When a child holds a toy tank's wheel, a clutch in the gearbox has to slip. The hub is the half that is fixed to the shaft. z starts at the driving gear's face and runs toward the wheel.

Requirements:
- Slip at about 28 mN m with silicone grease, in both directions, without damage.
- The acetal gear is loose on the shaft, 8.6 mm across its tooth roots, and its face will be shaped to match the hub. A spring presses it on with 7.9 N when seated, plus 3.4 N for each mm it is pushed back; it may move 0.4 mm.
- The steel shaft is 3.0 mm, and steps by a 45° cone at z = 0.04 to 0.29 to a knurled 2.5 mm.
- The case's thrust face is at z = 3.2 mm, with a 5.2 mm wide pocket from z = 1.8.
- A fixed post stands 5.2 mm from the axis. The pinion that drives the gear reaches z = 0.1 mm, and its tooth tips pass 4.4 mm from the axis.
- 200,000 a year.

The torque must come from spring and ramps, the same both ways. Six radial ridges stand 0.4 mm high, which is all the gear may move, so at their crests the spring gives 7.9 + 0.4 × 3.4 = 9.3 N.

Their flanks rise at 30°, between radii of 1.9 and 3.6 mm. With a friction of 0.2, 9.3 N × 2.75 mm × tan 41° is about 22 mN m, and rubbing at the spring's end adds some. The slip torque has to be confirmed by test. At its base a ridge is 1.7 mm wide, and six of them just fit round the inner radius.

The flange is 8 mm across and 1.2 mm thick, 0.4 mm clear of the pinion's tips and further from the post. A 4.6 mm boss behind it lengthens the 2.48 mm bore to 3 mm for the knurl, and ends 0.2 mm from the thrust face. The bore's lead-in seats on the shaft's cone.

Moulded acetal slides well, and the grease keeps its wear on the acetal gear low.

The model, in CadQuery:

```python
"""Clutch hub. Pressed on the drive shaft's knurl until its lead-in seats on the step.

The gear's face, the brief's z = 0, lies at z = 7.0 here; z runs toward the wheel in both.
"""

import math
import cadquery as cq

LEAD = 0.3  # the bore's lead-in
JOURNAL_D = 2.5
KNURL_BITE = 0.02
OUTPUT_Z = (-6.1, -3.7, -2.9, 4.3, 7.0, 8.2, 10.0)  # the shaft's end, its collar, spring, gear, the hub's flange, its boss, its end
HUB_FLANGE_D = 8.0
HUB_BOSS_D = 4.6
DRIVE_DOGS = (1.9, 3.6, 30)
DOGS = 6
DOG_H = 0.4


def drive_dogs(z):
    """Radial ridges with ramps for flanks, which ride out of their grooves under too much torque."""
    inner, outer, ramp = DRIVE_DOGS
    tip = 0.15
    root = tip + DOG_H / math.tan(math.radians(ramp))
    ridge = (
        cq.Workplane("YZ", origin=(inner, 0, z))
        .polyline([(-root, 0), (root, 0), (tip, -DOG_H), (-tip, -DOG_H)])
        .close()
        .extrude(outer - inner)
    )
    return [ridge.rotate((0, 0, 0), (0, 0, 1), 360 * k / DOGS) for k in range(DOGS)]


face, back, end = OUTPUT_Z[4:]
hub = (
    cq.Workplane("XY", origin=(0, 0, face))
    .circle(HUB_FLANGE_D / 2)
    .extrude(back - face)
    .faces(">Z")
    .workplane()
    .circle(HUB_BOSS_D / 2)
    .extrude(end - back)
    .faces(">Z")
    .workplane()
    .hole(JOURNAL_D - KNURL_BITE)
    .faces("<Z")
    .edges(cq.selectors.RadiusNthSelector(0))
    .chamfer(LEAD)
)
for dog in drive_dogs(face):
    hub = hub.union(dog)

result = hub
```
